- Lower end of an upright 750 W motor: it joins the motor to a pump head and carries the main bearing. Heights count upward from its face on the head.
- Pump head: 80.04 mm recess, 3.5 mm deep; four M6 screws on a 100 mm circle reach 11 mm into the part.
- Motor housing: its mouth is at 17 mm, with a 112 mm bore 5 mm deep. Four M5 screws at ±47/±47 mm reach down to 7 mm.
- Ball bearing 6204: 47 mm outside, from 10 to 24 mm, held both ways. The pump pulls it down with 270 N.
- Shaft: 20 mm, sealed below the bearing by a 35 × 7 mm lip seal. Between the two, from 8.8 to 10 mm, it carries a circlip 27 mm across, which is fitted from below.
- The rotor runs with a 0.35 mm air gap, so bearing and housing must be in line.
- The winding comes down to 36 mm.
- IP55. Condensate gathers here and must be drainable.
- 8,000 a year.

Two centrings, a bearing seat and eight screw points in one part, 8,000 times a year, call for die casting. A380 aluminium gives the ribs and bosses without machining; the fits, threads and holes are cut afterwards.

The 0.35 mm air gap decides the turning. The 111.96 mm register for the housing and the 47 mm bearing seat are cut in one chucking. Play in the register can then shift the rotor by only 0.02 mm. The 80 mm spigot is turned afterwards, with the part held by that register.

The pump pulls downward, so the bearing rests on a solid ledge. A groove above it takes a circlip, which stops upward movement. Under the ledge is the 35 mm seal bore, with a 20° lead-in for the rubber.

A ring-shaped recess, 5.5 mm deep, lightens the thick hub from below, because heavy sections cast porous. Condensate collects on the 4 mm floor plate, so an M5 drain hole goes through the wall just above it.

The part in CadQuery (millimetres):

```python
"""End shield."""

from math import radians, sqrt, tan
import cadquery as cq

B14_PCD = 100
B14_SPIGOT = 80
LEAD_IN = 1.5  # seals and press fits start on a 20 degree cone
LEAD_R = LEAD_IN * tan(radians(20))
CLIP_47 = (49.5, 1.75, 4.4, 7.3)  # DIN 472
SHIELD_H = 17
SHIELD_HALF = 60.5
BODY_R = 59.5
EAR_XY = 47
PLUG_SEAT_D = 7
PLUG_SEAT_H = 1.5
PLUG_Z = 8
REGISTER_D = 112
REGISTER_H = 4
HUB_H = 30
DRIVE_BEARING_Z = 10
DRIVE_BEARING = (20, 28.6, 47, 14)
LIP_SEAL = (20, 35, 7)
LIP_STOP_D = 31
MOTOR_SPIGOT = B14_SPIGOT - 0.005
M6_TAP = (5, 6, 12.5, 14.2)


def outline(points):
    """A face through corners (u, v) or (u, v, radius)."""
    face = cq.Sketch().polygon([p[:2] for p in points + points[:1]])
    for u, v, radius in [p for p in points if len(p) == 3]:
        corner = cq.selectors.NearestToPointSelector((u, v, 0))
        face = face.reset().vertices(corner).fillet(radius)
    return face.reset()


def revolved(points):
    return cq.Workplane("XZ").placeSketch(outline(points)).revolve(360, (0, 0, 0), (0, 1, 0))


def ring(bore, outside, length, z=0):
    return revolved([(bore / 2, z), (outside / 2, z), (outside / 2, z + length), (bore / 2, z + length)])


def tapped(drill, d, thread, depth):
    return revolved([(0, 0), (d / 2, 0), (d / 2, thread), (drill / 2, thread), (drill / 2, depth), (0, depth + 0.3 * drill)])


def bowed_square(half, side_r, corner_r):
    s = side_r - half
    c = (sqrt(2 * side_r**2 - s**2) - s) / 2  # where neighbouring sides meet
    return (
        cq.Sketch()
        .arc((c, -c), (half, 0), (c, c))
        .arc((c, c), (0, half), (-c, c))
        .arc((-c, c), (-half, 0), (-c, -c))
        .arc((-c, -c), (0, -half), (c, -c))
        .assemble()
        .vertices()
        .fillet(corner_r)
        .reset()
    )


def shield_body():
    plate = cq.Workplane("XY").placeSketch(bowed_square(SHIELD_HALF, 400, 12)).extrude(4, taper=2)
    bosses = (
        cq.Sketch()
        .rarray(2 * EAR_XY, 2 * EAR_XY, 2, 2)
        .circle(6)
        .reset()
        .parray(B14_PCD / 2, 45, 360, 4)
        .circle(6)
        .reset()
        .parray(B14_PCD / 2 + 8, 45, 360, 4)
        .rect(16, 4)
        .reset()
        .clean()
    )
    body = plate.union(cq.Workplane("XY").placeSketch(bosses).extrude(SHIELD_H, taper=2))
    r, top = REGISTER_D / 2 - 0.02, SHIELD_H + REGISTER_H
    body = body.union(revolved([(53, 2), (BODY_R + 0.5, 2), (BODY_R, SHIELD_H), (r, SHIELD_H), (r, top), (53.8, top)]))
    r = MOTOR_SPIGOT / 2
    body = body.union(revolved([(0, 0), (34, 0, 1), (35, -3), (r, -3), (r, 4), (28.5, 4, 2), (27.5, HUB_H), (0, HUB_H)]))
    return body.cut(revolved([(21, 0), (21.5, 5.5, 1.5), (25, 5.5, 1.5), (25.5, 0)]))  # cores out the hub


shield = (
    shield_body()
    .copyWorkplane(cq.Workplane("XY", origin=(0, 0, HUB_H)))
    .pushPoints([(0, 0)])
    .cboreHole(LIP_STOP_D, DRIVE_BEARING[2], HUB_H - DRIVE_BEARING_Z)
)
r, depth = LIP_SEAL[1] / 2, LIP_SEAL[2]
shield = shield.cut(revolved([(0, 0), (r + LEAD_R, 0), (r, LEAD_IN), (r, depth), (0, depth)]))
shield = shield.cut(ring(DRIVE_BEARING[2], CLIP_47[0], CLIP_47[1] + 0.1, DRIVE_BEARING_Z + DRIVE_BEARING[3]))

tap = tapped(*M6_TAP).val()
shield = shield.cut(
    cq.Workplane("XY").polarArray(B14_PCD / 2, 45, 360, 4).eachpoint(lambda loc: tap.moved(loc))
)
shield = (
    shield.copyWorkplane(cq.Workplane("XY", origin=(0, 0, HUB_H)))
    .rarray(2 * EAR_XY, 2 * EAR_XY, 2, 2)
    .hole(5)
)
# condensate drain, M5 for its plug; starts just outside the drafted wall
shield = (
    shield.copyWorkplane(cq.Workplane("ZX", origin=(0, BODY_R + 1, PLUG_Z)))
    .pushPoints([(0, 0)])
    .cboreHole(5, PLUG_SEAT_D, PLUG_SEAT_H + 1, 8 + 1)
)

result = shield
```
